On top of a mower deck of 3 mm sheet, a mount must hold engine, blade spindle and generator in line and keep their belt pull, about 1.2 kN, out of the sheet. From the crankshaft's axis, the spindle (74 mm housing, M8 at ±31 mm square) is 172 mm aft, and the generator (M8 at ±78 across, ±50 along) 312 mm aft. The engine's slide is clamped by M10 bolts at ±172 across, 65 ahead, and ±120 across, 175 aft. Its 35 mm shaft moves 24 mm forward and 20 aft, the generator's 12 and 15. Ribs cross beneath the sheet 102 mm ahead and 392 mm aft. Two lugs, 220 mm apart inside, stand 252 mm aft. The sheet has clearance holes. Engine and generator weigh 45 kg; 300 a year.

The belts pull the three shafts towards each other, so one flat plate under all of them carries that pull within itself. It is 8 mm S235, laser cut and welded to the sheet. That thickness gives the M8 screws a thread one diameter deep and the M10 bolts 0.8, with no nuts among the belts below.

It runs from 115 mm ahead of the crankshaft to 392 mm aft, so both ends rest over the ribs. The body is 220 mm wide, which just fills the space between the lugs. Four ears reach out only where the engine's bolts need them, up to 190 mm from the middle.

The spindle's housing is piloted in a 74.3 mm hole, since it is the fixed point from which both belts are set. Engine and generator slide, so they get windows instead: 140 × 170 mm and 110 × 110 mm. These clear the moving shafts and take out weight, and about 50 mm of plate stays on each side of the spindle's hole.

The part in build123d (millimetres):

```python
"""Engine plate. The front is toward -y. Drawn about the deck's middle, its underside at z = 0; the crankshaft's axis is at x = 0, y = -103."""

from build123d import *

SIDES = (-1, 1)  # right, left
EDGE_BREAK = 0.3  # on cut edges that a hand meets: brushed by hand before welding and coating, where a piece is too long or too thin to tumble


def corners(x, y, about=(0, 0)):
    return [(about[0] + i * x, about[1] + j * y) for i in SIDES for j in SIDES]


DECK_Y = -77
MOUNT_T, MOUNT_HALF, MOUNT_Y, MOUNT_EAR, MOUNT_WINDOWS = 8, 110, (-295, 212), (18, 22), ((140, 170), (110, 110))
ENGINE_Y = -180
SPINDLE_Y = -8
GENERATOR_Y = 132
GENERATOR_BOLT = (78, 50)
ENGINE_SLIDE = (-24, 20)
GENERATOR_SLIDE = (-12, 15)
SLIDE_BOLT = ((172, -65), (120, 175))
SPINDLE_D = 74
SPINDLE_BOLT = 31


def outline(points, radii=()):
    """A polygon; radii maps a point's number to the radius that rounds it."""
    with BuildSketch() as sketch:
        area = sum(a[0] * b[1] - a[1] * b[0] for a, b in zip(points, [*points[1:], points[0]]))
        Polygon(*(points if area > 0 else points[::-1]), align=None)
        for k, r in dict(radii).items():
            fillet(sketch.vertices().sort_by_distance((*points[k], 0))[0], r)
    return sketch.sketch


SLIDE_BOLTS = [(side * x, ENGINE_Y + y) for x, y in SLIDE_BOLT for side in SIDES]
GENERATOR_BOLTS = corners(*GENERATOR_BOLT, (0, GENERATOR_Y))
SPINDLE_BOLTS = corners(SPINDLE_BOLT, SPINDLE_BOLT, (0, SPINDLE_Y))
MOUNT_THREADS = [(SLIDE_BOLTS, 10), (GENERATOR_BOLTS + SPINDLE_BOLTS, 8)]
SHAFTS = [(ENGINE_Y, ENGINE_SLIDE), (GENERATOR_Y, GENERATOR_SLIDE)]


def on_deck(places):
    return Locations([(x, y - DECK_Y) for x, y in places])


def both_sides(half, radii=()):
    """An outline that is the same on both sides of x = 0."""
    return outline([*half, *[(-x, y) for x, y in half[::-1]]], {j: r for k, r in dict(radii).items() for j in (k, 2 * len(half) - 1 - k)})


def engine_plate_blank():
    (front, back), (beyond, half) = MOUNT_Y, MOUNT_EAR
    ears = [(u, ENGINE_Y + y + v) for x, y in SLIDE_BOLT for u, v in ((MOUNT_HALF, -half), (x + beyond, -half), (x + beyond, half), (MOUNT_HALF, half))]
    with BuildPart() as plate:
        with BuildSketch():
            with on_deck([(0, 0)]):
                add(both_sides([(MOUNT_HALF, front), *ears, (MOUNT_HALF, back)], {k: 10 for k in range(10)}))
            for (y, _), size in zip(SHAFTS, MOUNT_WINDOWS):
                with on_deck([(0, y)]):
                    RectangleRounded(*size, 30, mode=Mode.SUBTRACT)
            for places, d in (([(0, SPINDLE_Y)], SPINDLE_D + 0.3), *MOUNT_THREADS):
                with on_deck(places):
                    Circle(d / 2, mode=Mode.SUBTRACT)
        extrude(amount=MOUNT_T)
    return plate.part


def stand(at, up=(0, 0, 1), ahead=None):
    return Location(Plane(at, x_dir=ahead or ((0, 1, 0) if up[0] else (1, 0, 0)), z_dir=up))


def across(side, x, y, z, way=1):
    """For a round piece whose z points outboard, or inboard with way = -1."""
    return stand((side * x, y, z), (side * way, 0, 0))


blank = engine_plate_blank()
t = MOUNT_T
where = lambda edge: True

def across(edge):
    return abs(edge.length - t) < 0.001

with BuildPart() as piece:
    add(blank)
    sides = [face for face in piece.faces() if face.area < t * face.outer_wire().length / 2 and any(map(across, face.edges()))]
    chamfer([edge for face in sides for edge in face.edges() if not across(edge) and not edge.is_closed and where(edge)], EDGE_BREAK)

result = piece.part
```
